The left foot of a hand-set scissor lift, on the deck of a sewer crawler. Datum: the fixed pivot's axis lengthwise, the mounting face for height, the rail's inner face sideways.

- Mounting face: M3 threads 9.3 mm outboard, at 120, 60 and 0 mm in front of the pivot and 38 mm behind it.
- Fixed pivot: an 8 mm acetal bush, 31 mm up.
- Sliding pin: an 8 mm bush at the same height, travelling from 179.6 (folded) to 119.4 mm in front. The rail must stop it at full lift.
- Folded, the crossing pin's 10 mm head reaches 1 mm into the rail's plane, 79.8 mm in front and 36.6 mm up.
- Guard fixings, M4: 96 mm in front, 10 up; 182 in front, 20 up.
- Folded, the lift's top passes 5.5 mm outboard, down to 31 mm up.
- Load: 45 N on the sliding pin. Sewage. 300 a year.

Pins in one upright plane and screws in a level one call for an angle. I cut it from 2.5 mm stainless 304 and bend it once, with an inner radius of 2.5 mm. It stands the sewage bare and stays inside the 5.5 mm beside the lift's top.

The web is 200 mm long and reaches 38 mm above the mounting face. The foot turns outboard and runs on behind the web to reach the last screw.

The slot is 8.4 mm wide for the 8 mm bush. Its rear end meets the bush exactly at full lift, and so is the stop. The front end keeps 0.3 mm spare, so that it never stops the folding. The bush bears on its straight edge along a line. With 3200 MPa for the acetal's stiffness and the bush's radius of 4 mm, the pressure peaks at √(45 × 3200 / (π × 2.5 × 4)) = 68 MPa. Acetal yields at about 65 MPa in plain compression, but under a line contact only at some 1.7 times that, 110 MPa, so the bush holds.

A notch 13 mm wide in the top edge lets the crossing pin's head sink in when folded. The guard gets one 4.5 mm clearance hole and one M4 thread.

CAD program (build123d, mm):

```python
"""Left rail, placed as on the crawler: x points outboard, the front is toward -y, z is up.

The brief's datum lies at x = 43 (inner face), y = 41 (fixed pivot) and z = 36 (mounting face).
"""

from math import cos, radians, sin, sqrt
from build123d import *

CLEAR = {2: 2.4, 2.5: 2.9, 3: 3.4, 4: 4.5, 5: 5.5, 6: 6.6}
PX = (1, 0, 0)
NX = (-1, 0, 0)
PZ = (0, 0, 1)
HULL_X = 43
COVER_Z = 36
FOOT_X, FOOT_SCREWS = 52.3, (-79, -19, 41, 79)
SHEET = 2.5
BEND_R = 2.5
BUSH_D = 8
LOW_SLOT_W = 8.4
SLOT_SPARE = 0.3
OUTER_ARM = 200
INNER_ARM = 250
CROSSING = 0.4
PIVOT_Y = 41
PIVOT_Z = 67
RISE_FOLDED = 14
RISE_FULL = 166
RAIL_X = HULL_X
RAIL_TOP, RAIL_Y0, RAIL_Y1, FOOT_Y0, FOOT_Y1, FOOT_EDGE = 74, -150, 50, -112, 85, 57.5
GUARD_Z = 46
GUARD_POST_Y = -55
CLAMP_Y = -141
CLAMP_SCREW_Z = 10


def scissor(rise):
    """y of the crossing pin, the sliding pin, and the upper pins of the outer and the inner arm, when these stand that much above the pivot."""
    outer, inner = sqrt(OUTER_ARM**2 - rise**2), sqrt(INNER_ARM**2 - rise**2)
    centre = PIVOT_Y - CROSSING * outer
    return centre, centre - CROSSING * inner, PIVOT_Y - outer, centre + (1 - CROSSING) * inner


LOW_SLOT = [scissor(rise)[1] for rise in (RISE_FOLDED, RISE_FULL)]


def across(x):
    """The sketch plane (y, z) at x; it faces +x."""
    return Plane.YZ.offset(x)


def half_section(points):
    """The face through (r, z) points; a third number chamfers that corner."""
    outline = []
    for k, p in enumerate(points):
        here = Vector(p[0], 0, p[1])
        if len(p) == 2:
            outline.append(here)
        else:
            outline += [here + (Vector(q[0], 0, q[1]) - here).normalized() * p[2] for q in (points[k - 1], points[(k + 1) % len(points)])]
    return Face(Wire.make_polygon(outline))


def bored(spots, into, *profile):
    """A stepped hole at each spot: profile is (diameter, depth) from the mouth inward."""
    tool = Solid.revolve(half_section([(0, profile[0][1]), *((d / 2, z) for d, z in profile), (0, profile[-1][1])]), 360, Axis.Z)
    add([Plane(p, z_dir=into).location * tool for p in spots], mode=Mode.SUBTRACT)


def holes(spots, into, d, depth):
    bored(spots, into, (d, 0), (d, depth))


def block(x0, x1, y0, y1, z0, z1, mode=Mode.ADD):
    with Locations(((x0 + x1) / 2, (y0 + y1) / 2, (z0 + z1) / 2)):
        Box(abs(x1 - x0), abs(y1 - y0), abs(z1 - z0), mode=mode)


def flange(start, end, out, up, t, r, length, angle=90):
    """Bends a flange toward up from the sheet's edge start-end, which lies in its face on the outside of the bend."""
    start, out, up = Vector(start), Vector(out), Vector(up)
    spot = lambda radius, a, on=0: start + up * (r + t) + (out * sin(radians(a)) - up * cos(radians(a))) * radius + (out * cos(radians(a)) + up * sin(radians(a))) * on
    arcs = [Edge.make_three_point_arc(*(spot(radius, a) for a in (0, angle / 2, angle))) for radius in (r, r + t)]
    leg = Wire.make_polygon([spot(r, angle), spot(r, angle, length), spot(r + t, angle, length), spot(r + t, angle)], close=False)
    run = Vector(end) - start
    extrude(Face(Wire([*arcs, *leg.edges(), Edge.make_line(spot(r, 0), spot(r + t, 0))])), run.length, dir=run.normalized())


side = 1

edge = RAIL_X + SHEET + BEND_R
low = COVER_Z + SHEET + BEND_R
with BuildPart() as p:
    with BuildSketch(across(RAIL_X)) as web:
        with Locations(((RAIL_Y0 + RAIL_Y1) / 2, (low + RAIL_TOP) / 2)):
            Rectangle(RAIL_Y1 - RAIL_Y0, RAIL_TOP - low)
        fillet(web.vertices().group_by(Axis.Y)[-1], 3)
        with Locations(((sum(LOW_SLOT) - SLOT_SPARE) / 2, PIVOT_Z)):
            SlotOverall(LOW_SLOT[1] - LOW_SLOT[0] + BUSH_D + SLOT_SPARE, LOW_SLOT_W, mode=Mode.SUBTRACT)
        with Locations((scissor(RISE_FOLDED)[0], RAIL_TOP)):  # takes the crossing pin's head when folded
            SlotOverall(16, 13, rotation=90, mode=Mode.SUBTRACT)
    extrude(amount=SHEET)
    block(edge, FOOT_EDGE, FOOT_Y0, FOOT_Y1, COVER_Z, COVER_Z + SHEET)
    flange((edge, FOOT_Y0, COVER_Z), (edge, RAIL_Y1, COVER_Z), NX, PZ, SHEET, BEND_R, 1)
    holes([(RAIL_X, PIVOT_Y, PIVOT_Z)], PX, BUSH_D, SHEET)
    holes([(RAIL_X, GUARD_POST_Y, GUARD_Z)], PX, CLEAR[4], SHEET)
    holes([(RAIL_X, CLAMP_Y, GUARD_Z + CLAMP_SCREW_Z)], PX, 4, SHEET)
    holes([(FOOT_X, y, COVER_Z) for y in FOOT_SCREWS], PZ, CLEAR[3], SHEET)
    if side < 0:
        mirror(about=Plane.YZ, mode=Mode.REPLACE)

result = p.part
```
